Join two servos into one ankle; the piece must fit both legs (120 a year). Datum: ankle centre; x forward, y sideways, z up, in mm. Both cases span z −11.25 to 35.25, with two plug sockets each on top: the pitch servo's at y ±10, 10 long in x and 5 in y; the roll servo's at x −33 and −53, 10 long in y and 5 in x.

- Pitch servo: x ±14.25, y ±17. M2.5 threads in front at y ±6, z 28, and on top at x ±8.
- Roll servo: x −60 to −26, y ±14.25. Threads in both sides at x −37 and −49, z 4 and 28.
- Foot: rolls 90 degrees each way. Its rear upright, 23 wide, fills x −24 to −19; the front one ends at x 25 and needs a 4 × 9 × 4 ball bearing from x 25.5.
- Shin: side plates at y ±19. Toes up, its web passes 51 from the pitch axis; toes down, it reaches z 45 between x −41 and −24.

Stall torques: pitch 3.0, roll 1.9 N m.

Both servos stand with their tops level, so one saddle can lie over them. It is 3 mm thick over the roll servo, with a cheek down each side for eight screws, and 6.75 mm over the pitch servo. At 34.5 mm wide it clears the shin's plates, and it is symmetrical, so it fits either leg.

The front drops ahead of the foot's upright as a 5.5 mm wall and holds the bearing in a reamed seat. The foot is thus carried at both ends.

The shin shapes the top. A square front corner at x 31, z 42 would reach 52 mm from the axis and strike the web, so the front slopes back from z 22. Gussets up to z 48 stiffen the step between the servos, and fall away rearward under the web. Beside the rear upright the cheeks stop at z 12.5, as the foot swings up there.

I print it in PLA on its side, so that the layers follow the whole profile.

The model, in build123d:

```python
"""Ankle bracket. A saddle over the roll servo, a raised and gusseted top over the pitch servo, and a square front that holds the foot's bearing."""

from build123d import *

CASE_W = 28.5
CASE_D = 34
TAIL = 35.25
HORN_UP = 2
HORN_FACE = CASE_D / 2 + HORN_UP
SIDE_ROWS, SIDE_PITCH, END_PITCH = (4, 28), 12, 16  # M2.5 holes in the sides and ends
SOCKET_Z = (-10, 10)
WALL = 3  # under the head of a horn or case screw
GAP = 0.5  # between links that turn past each other
LEAD = 0.4  # lead-in chamfer
M25 = (2.8, 5.2)
B684 = (4, 9, 4)
LIP = 0.9
PRESS = 0.04
ROLL_HORN_X = -24  # face of the ankle roll horn
ANKLE_FRONT, ANKLE_CHIN, ANKLE_BROW = 31, -10, (22, 21)  # the bracket's square front: its face and its foot; the level where it slopes back, and how far forward the top reaches
ANKLE_DECK, ANKLE_STEP = 42, -17  # the raised top over the pitch servo, and its rear face
ANKLE_GUSSET = (-34, -13, 48, 6)
UPRIGHT_W = (23, 14)
UPRIGHT_T = (5, 7.5)
TOE_UPRIGHT = (25 - UPRIGHT_T[1], 25)  # the foot's front upright stands between the pitch servo and the bracket's front
CUT = Mode.SUBTRACT
ON_BASE = (Align.CENTER, Align.CENTER, Align.MIN)
WAYS = {"X": Vector(1, 0, 0), "Y": Vector(0, 1, 0), "Z": Vector(0, 0, 1)}
CENTRE = [(0, 0)]


def level(axis, at):
    return Plane.XZ.offset(-at) if axis == "Y" else {"X": Plane.YZ, "Z": Plane.XY}[axis].offset(at)


def facing(axis, at, spot=(0, 0), side=1):
    """A place on that level whose Z points along the axis, or against it."""
    plane = level(axis, at)
    return Location(Plane(plane.from_local_coords(spot), x_dir=plane.x_dir, z_dir=WAYS[axis] * side))


def sign(value):
    return 1 if value > 0 else -1


def outline(*corners):
    """A polygon; a third number rounds that corner."""
    with BuildSketch() as sketch:
        Polygon(*[corner[:2] for corner in corners], align=None)
        for x, y, *radius in corners:
            if radius:
                fillet(sketch.vertices().sort_by_distance((x, y, 0))[0], radius[0])
    return sketch.sketch


def oblong(x0, x1, y0, y1, radius):
    return outline((x0, y0, radius), (x1, y0, radius), (x1, y1, radius), (x0, y1, radius))


def slab(axis, start, end, sketch, mode=Mode.ADD, edge=0):
    """Extrudes a sketch between two levels; edge chamfers both rims."""
    body = extrude(level(axis, start) * sketch, amount=abs(end - start), dir=WAYS[axis] * sign(end - start), mode=Mode.PRIVATE).solid()
    if edge:
        rims = body.faces().sort_by(Axis((0, 0, 0), WAYS[axis]))
        body = body.chamfer(edge, None, rims[0].edges() + rims[-1].edges())
    add(body, mode=mode)


def boss(axis, start, end, diameter, spots=CENTRE, mode=Mode.ADD):
    with Locations(*[facing(axis, start, spot, sign(end - start)) for spot in spots]):
        Cylinder(diameter / 2, abs(end - start), align=ON_BASE, mode=mode)


def drill(axis, start, end, diameter, spots=CENTRE):
    boss(axis, start, end, diameter, spots, CUT)


def seat(axis, mouth, floor, diameter, spots=CENTRE):
    """A bore with a lead-in at its mouth."""
    drill(axis, mouth, floor, diameter, spots)
    with Locations(*[facing(axis, mouth, spot, sign(floor - mouth)) for spot in spots]):
        Cone(diameter / 2 + LEAD, diameter / 2, LEAD, align=ON_BASE, mode=CUT)


def bearing_seat(axis, mouth, far, size, spots=CENTRE, lip=LIP):
    """A seat as deep as the bearing is wide, and the bore through its shoulder."""
    seat(axis, mouth, mouth + sign(far - mouth) * size[2], size[1] - PRESS, spots)
    drill(axis, mouth, far, size[1] - lip, spots)


def screw_holes(axis, face, head, far, size, spots):
    """Clearance holes from the level of the heads to the far side, counterbored from the face."""
    drill(axis, head, far, size[0], spots)
    if face != head:
        drill(axis, face, head, size[1], spots)


SIDE_HOLES = [(y, z * SIDE_PITCH / 2) for y in SIDE_ROWS for z in (-1, 1)]
END_HOLES = [(x * END_PITCH / 2, 0) for x in (-1, 1)]
ROLL_SERVO_X = ROLL_HORN_X - HORN_FACE
ANKLE_CHEEK_SCREWS = [(ROLL_SERVO_X + z, y) for y, z in SIDE_HOLES]
ANKLE_FRONT_SCREWS = [(z, y) for y, z in SIDE_HOLES[2:]]

half, top, rear, wall = CASE_W / 2, TAIL + WALL, ROLL_SERVO_X - CASE_D / 2, TOE_UPRIGHT[1] + GAP
wide, roof, (heel, peak, high, toe) = half + WALL, UPRIGHT_W[0] / 2 + 1, ANKLE_GUSSET
with BuildPart() as bracket:
    slab("Y", -wide, wide, outline((rear, TAIL), (half, TAIL), (half, roof), (wall, roof), (wall, ANKLE_CHIN + GAP), (wall + GAP, ANKLE_CHIN), (ANKLE_FRONT, ANKLE_CHIN, 1), (ANKLE_FRONT, ANKLE_BROW[0]),
                                   (ANKLE_BROW[1], ANKLE_DECK), (ANKLE_STEP, ANKLE_DECK), (ANKLE_STEP, top), (rear, top)))
    for side in (-1, 1):
        slab("Y", side * half, side * wide, outline((rear, TAIL), (rear, -1, 3), (ROLL_HORN_X - 4, -1, 3), (ROLL_HORN_X - 1, roof, 2), (-half - 1, roof + 6, 3), (-half - 1, TAIL)))
        drill("Y", side * half, side * wide, M25[0], ANKLE_CHEEK_SCREWS)
        slab("Y", side * half, side * wide, outline((heel, top), (toe, top), (toe, ANKLE_DECK), (peak, high, 2)))
    bearing_seat("X", wall, ANKLE_FRONT, B684)
    screw_holes("X", ANKLE_FRONT, half + WALL, half, M25, ANKLE_FRONT_SCREWS)
    screw_holes("Z", ANKLE_DECK, top, TAIL, M25, END_HOLES)
    for z in SOCKET_Z:
        slab("Z", TAIL, ANKLE_DECK, oblong(-5.5, 5.5, z - 3, z + 3, 1), CUT)
        slab("Z", TAIL, top, oblong(ROLL_SERVO_X + z - 3, ROLL_SERVO_X + z + 3, -5.5, 5.5, 1), CUT)

result = bracket.part
```
